Four lines, of 7, 8, 10 and 12 mm, pass lengthwise through a robot's hollow steel elbow pivot and twist by up to 136° as the forearm moves; they need a smooth passage for a bundle 30 mm across. Taking the forearm's machined pad as zero, the steel bore is 36 mm from −10 to +160 mm, where it ends in an open face, and behind it the cast forearm has a 38 mm bore that opens into a hollow at −46 mm. The passage must cover both steel edges and the step between the bores, stay put while the lines rub in it, and be made for 500 robots a year.

The lines would chafe on two steel edges and a step, so one plain tube should cover all three. I saw it from PA6 tube, which is smooth and kind to cable jackets.

Its outside is 35.5 ± 0.2 mm, to slide into the 36 mm bore. PA6 grows by about 0.6% as it takes up moisture from room air, 0.2 mm here, and extruded tube varies by about 0.2 mm either way, so the largest tube comes to 35.9 mm and still goes in. With only 0.1 mm of room for a film of glue, some tubes would jam. The smallest tube, still dry, leaves 0.7 mm across, so a gap-filling epoxy holds it. There is at least 1 mm all round in the forearm's 38 mm bore, so the two bores need not line up exactly. The wall is 1.25 mm, and the passage is 33 mm, against a 30 mm bundle.

The tube runs from −49 to +163 mm. It stands 3 mm proud of the cast bore at one end and of the steel face at the other, so the lines bend over nylon. Tumbling rounds both sawn mouths, and no other machining is needed.

The part in CadQuery (millimetres):

```python
"""Trunnion liner."""

import cadquery as cq

TRUNNION_BORE = 36
CLAMP_RING_TOP = 160

LINER_D = TRUNNION_BORE - 0.5  # +-0.2; room for the tube's tolerance, its growth in damp air and gap-filling epoxy
LINER_WALL, LINER_Z = 1.25, (-49, CLAMP_RING_TOP + 3)  # keeps the cables off the trunnion and the forearm's bore

liner = (
    cq.Workplane("XY", origin=(0, 0, LINER_Z[0]))
    .circle(LINER_D / 2)
    .circle(LINER_D / 2 - LINER_WALL)
    .extrude(LINER_Z[1] - LINER_Z[0])
)

result = liner
```
